- Holds two strips of eight 0.2 ml tubes at 6,000 rpm, with at least 1,000 x g at every tip. Tubes: body 6.0 mm, rim 7, length 21, pitch 9, up to 0.4 g full.
- Datum: the drive hub's flat shoulder, Ø12.9. Above it stands a cone of 10 degrees a side, Ø10.45 at its foot, then two flats 5 mm apart from 6 mm up. The head is Ø8, its 45 degree underside running from Ø6.4 at 11.6 mm to Ø8 at 12.4. The nose is roofed and ends at 15.
- It clicks on, and comes off by hand at 30 N or less.
- A cap-shaped grip, 22 mm outside and 19 inside, stands on top.
- Below, a Ø22 mouth reaches 4.7 mm above the shoulder. All must swing within a 50 mm radius.
- Washed in soap; 20,000 a year.

The middle tubes decide the shape. On a flat plate their tips would run at about 20 mm, or 800 x g. Two wings tilted by 35 degrees put them at 30 mm and 1,200 x g, and the end tubes at 44 mm.

Acetal suits a part that needs both stiffness and springy fingers. The plate is 2.7 mm thick, to carry about 6 N at each end hole. Holes are 6.2 mm with a small lead-in, and each mould half forms half of every slanted hole, so no slides are needed.

A well in the middle passes down through the mouth and rests on the hub's shoulder. In it, two pointed jaws take the flats, and two fingers 2.8 mm wide close under the head. They stay bent by 0.25 mm, so they keep pulling the rotor down. The bore's cone is 0.15 mm wider than the hub's, and so cannot wedge.

The model, in CadQuery:

```python
"""Strip rotor."""

import math
import cadquery as cq

DRAFT = 0.6
SEAT_D, SEAT_ANGLE, SEAT_L, NECK_Z, HEAD_D = 10.6, 10, 6.5, 11.6, 8  # heights above the rotor's underside
SEAT_PLAY, SEAT_CHAMFER = 0.15, 0.3  # the hub's cone is smaller by more than the moulded bore scatters, and never wedges
FLATS = 5
CATCH = 0.4
PRELOAD = 0.25
ROTOR_L, TABLE_Z, FOLD_Y, WING_W, ROW_Y, WING_ANGLE = 74, 9, 14.5, 10.5, 5, 35
ROTOR_T = 2.7  # the whole plate is as thick as the end holes need for full tubes
TUBE_HOLE, TUBE_PITCH, TUBES = 6.2, 9, 8  # 0.2 ml PCR strip at the SBS pitch
TUBE_LEAD, LEAD_ANGLE = 0.5, 30  # the lead-in leaves a land for the tube's 7 mm rim
GRIP_D = 22
GRIP_WALL = 1.5
WELL_D, WELL_Z, WELL_WALL, JAW_Z, FINGER_W, FINGER_T = 15.6, 2.5, 1.5, 13, 2.8, 1.9


def turned(*points):
    """A solid of revolution about z from (radius, height) corners."""
    return cq.Workplane("XZ").polyline(points).close().revolve(360, (0, 0, 0), (0, 1, 0))


def post(tip, root, size):
    """A round or oblong post that has its size at the tip and widens by the draft toward the root."""
    more = 2 * abs(root - tip) * math.tan(math.radians(DRAFT))
    start = cq.Workplane(origin=(0, 0, tip))
    if isinstance(size, tuple):
        return start.rect(*size).workplane(offset=root - tip).rect(size[0] + more, size[1] + more).loft()
    return start.circle(size / 2).workplane(offset=root - tip).circle((size + more) / 2).loft()


def make_wing():
    """A wing with its row of holes, raised about the fold."""
    return (
        cq.Workplane()
        .box(ROTOR_L, WING_W, ROTOR_T, centered=(True, False, False))
        .translate((0, 0, -ROTOR_T))
        .edges("|Z and >Y")
        .fillet(4)
        .copyWorkplane(cq.Workplane(origin=(0, ROW_Y, 0)))
        .rarray(TUBE_PITCH, 1, TUBES, 1)
        .cskHole(TUBE_HOLE, TUBE_HOLE + 2 * TUBE_LEAD * math.tan(math.radians(LEAD_ANGLE)), 2 * LEAD_ANGLE, ROTOR_T + 1)
        .rotate((0, 0, 0), (1, 0, 0), WING_ANGLE)
        .translate((0, FOLD_Y, TABLE_Z))
    )


def seat(z, play=0):
    """(radius, height) on the cone that centres the rotor: in its bore, or with play on the hub."""
    return (SEAT_D - play) / 2 - z * math.tan(math.radians(SEAT_ANGLE)), z


def flank(r):
    """(radius, height) on the 45 degree underside of the hub's head."""
    return r, NECK_Z + r - seat(NECK_Z, SEAT_PLAY)[0]


def rotor_bore():
    """The chamfered cone, and over it the room under the jaws, which are pointed so that they turn the hub into line."""
    bore = turned((0, 0), (SEAT_D / 2 + SEAT_CHAMFER, 0), seat(SEAT_CHAMFER), seat(SEAT_L), (HEAD_D / 2 + 0.08, JAW_Z), (0, JAW_Z))
    point = (
        cq.Workplane("XZ", origin=(0, 0, SEAT_L + 0.3))
        .polyline([(0, 0), (8, 8), (-8, 8)])
        .close()
        .extrude(SEAT_D, both=True)
    )
    return bore.cut(point)


def make_strip_rotor():
    spigot, back = GRIP_D / 2 - GRIP_WALL, ((seat(WELL_Z)[0] + FINGER_T, WELL_Z), (HEAD_D / 2 + 1.3, JAW_Z))
    catch, catch_z = flank(HEAD_D / 2 - CATCH)
    barb = catch - PRELOAD

    mitre = FOLD_Y + ROTOR_T * math.tan(math.radians(WING_ANGLE / 2))
    fold = math.radians(WING_ANGLE)
    heel = (FOLD_Y + ROTOR_T * math.sin(fold), TABLE_Z - ROTOR_T * math.cos(fold))
    half = [(mitre, TABLE_Z - ROTOR_T), heel, (FOLD_Y, TABLE_Z)]
    rotor = (
        cq.Workplane("YZ")
        .polyline(half + [(-y, z) for y, z in reversed(half)])
        .close()
        .extrude(ROTOR_L / 2, both=True)
    )
    wing = make_wing()
    rotor = rotor.union(wing).union(wing.rotate((0, 0, 0), (0, 0, 1), 180))

    # A spigot locates the grip; the well under it holds two driving jaws, and two fingers that draw the rotor onto the hub's shoulder
    ring = turned((spigot - 1.3, TABLE_Z), (spigot, TABLE_Z), (spigot - 0.05, TABLE_Z + 1.5), (spigot - 1.2, TABLE_Z + 1.5))
    jaws = turned((0, WELL_Z), *back, (0, JAW_Z)).cut(post(WELL_Z, JAW_Z, (20, FLATS)))
    fingers = post(JAW_Z, WELL_Z, (20, FINGER_W)).intersect(
        turned(seat(WELL_Z), *back, (barb + JAW_Z - catch_z, JAW_Z), (barb, catch_z), (barb, catch_z - 0.3), (barb + 1.1, catch_z - 2.5))
    )
    return (
        rotor.union(ring)
        .union(post(0, TABLE_Z, WELL_D + 2 * WELL_WALL))
        .cut(post(WELL_Z, TABLE_Z, WELL_D))
        .union(jaws)
        .cut(rotor_bore())
        .union(fingers)
    )


result = make_strip_rotor()
```
